A servo's gear swings a cross shaft through 283 degrees; please design the gear on that shaft. Its mate has 21 teeth, module 1, 20 degree pressure angle, on a parallel axis 20.5 mm away. Its teeth lie from z 0 to 5.5, our datum being its outer face.

The shaft is 4.96 mm thick. It has two flats at right angles, 1.98 mm from the axis, each 4.4 mm long and centred at z 8.5. Both can be reached with a key from outside, square to the flat.

The shaft carries the robot's flippers. For fitting they are raised to 100 degrees above forward; z points to the robot's left. The mate then lies straight behind the shaft, one flat faces away from the flippers, and the other faces 10 degrees above forward. A hole behind a tooth gap marks the mate, and then stands 7.6 degrees above the line between the axes.

Peak torque is 1.62 N m, in both directions. From z 7.5 on, the servo's case stands 10.4 mm from the axis, and screw heads begin at z 12.85. An upright hexagon post, 5.5 mm across flats, passes in front of the shaft at z 10.5, its centre 9.5 mm from the shaft's axis. It goes in after the set screws are tight, and then bars the key's way from the front. The shaft is pushed through the gear at assembly, and the fitter must find the right tooth without measuring. 3,000 a year, one per robot.

The centre distance and the mate leave 20 teeth of module 1. At 1.62 N m the tooth force is 1.62 / 0.010 = 162 N. On a 5.5 mm face that makes 162 / (5.5 x 1 x 0.32) = 92 MPa, which brass C360 carries. It also turns and hobs cleanly.

Since the shaft is threaded through at assembly, the gear cannot be pressed on. A 12 mm hub behind the teeth takes two M4 set screws at right angles, one on each flat. Their axes are 3 mm off the teeth, at z 8.5. The hub gives each 3.5 mm of thread, stays clear of the servo's case, and ends at z 12, short of the screw heads. It passes the post by 9.5 - 2.75 - 6 = 0.75 mm at a flat, but by only 0.3 mm at a corner, so the post is tightened with a flat toward the hub.

The 5 mm bore is reamed in the same chucking as the turned blank, and the teeth are hobbed on that bore, so they run true. A 1.5 mm hole behind one tooth marks the mesh for the fitter.

CAD program (CadQuery, mm):

```python
"""Shaft gear. Two set screws at right angles hold it on two flats of the shaft"""

import math
import cadquery as cq

FLIPPER_ANGLE = 100  # above forward
MODULE = 1
SHAFT_TEETH = 20
GEAR_W = 5.5
BACKLASH = 0.1
PRESSURE_ANGLE = 20
GEAR_HUB_D = 12
GEAR_HUB_L = 6.5
GEAR_SCREW_D = 4
GEAR_SCREW_OFF = 3
GEAR_L = GEAR_W + GEAR_HUB_L
TIMING_D, TIMING_INSET = 1.5, 3  # a hole in each gear; they face each other with the flippers raised
SHAFT_D = 5
CHAMFER = 0.3


def polar(radius, angle):
    return radius * math.cos(math.radians(angle)), radius * math.sin(math.radians(angle))


def half_section(*points):
    """An outline of (radius, z) points, to be revolved about Z."""
    return cq.Workplane("XZ").polyline(points).close()


def gear_outline(teeth):
    """Involute teeth, the first on +x."""
    pitch, step = MODULE * teeth / 2, 360 / teeth
    base, tip, root = pitch * math.cos(math.radians(PRESSURE_ANGLE)), pitch + MODULE, pitch - 1.25 * MODULE
    involute = lambda r: math.tan(math.acos(base / r)) - math.acos(base / r)
    half = lambda r: math.degrees((math.pi * MODULE / 2 - BACKLASH) / (2 * pitch) + involute(pitch) - involute(r))
    outline = cq.Workplane("XY").moveTo(*polar(base, -half(base)))
    for a in (step * k for k in range(teeth)):
        outline = (
            outline
            .threePointArc(polar(pitch, a - half(pitch)), polar(tip, a - half(tip)))
            .threePointArc(polar(tip, a), polar(tip, a + half(tip)))
            .threePointArc(polar(pitch, a + half(pitch)), polar(base, a + half(base)))
            .threePointArc(polar(root, a + step / 2), polar(base, a + step - half(base)))
        )
    return outline.close()


TOOTH_TO_SERVO = (FLIPPER_ANGLE - 180) * SHAFT_TEETH / 360  # counted from the first tooth of the shaft's gear
SHAFT_TIMING = polar(MODULE * SHAFT_TEETH / 2 - TIMING_INSET, round(TOOTH_TO_SERVO) * 360 / SHAFT_TEETH)  # behind a tooth
GEAR_SCREW_WAYS = ((-1, 0, 0), (0, 1, 0))

teeth = gear_outline(SHAFT_TEETH).extrude(GEAR_W)
hub = cq.Workplane("XY").circle(GEAR_HUB_D / 2).extrude(GEAR_L).faces(">Z").edges().chamfer(0.5)
r = SHAFT_D / 2
bore = half_section(
    (0, 0), (0, GEAR_L), (r + CHAMFER, GEAR_L), (r, GEAR_L - CHAMFER), (r, CHAMFER), (r + CHAMFER, 0)
).revolve(360, (0, 0, 0), (0, 1, 0))
timing = cq.Workplane("XY").pushPoints([SHAFT_TIMING]).circle(TIMING_D / 2).extrude(GEAR_W)

gear = teeth.union(hub).cut(bore).cut(timing)
for way in GEAR_SCREW_WAYS:
    plane = cq.Plane(origin=(0, 0, GEAR_W + GEAR_SCREW_OFF), normal=way)
    gear = gear.cut(cq.Workplane(plane).circle(GEAR_SCREW_D / 2).extrude(GEAR_HUB_D))  # tapped

result = gear
```
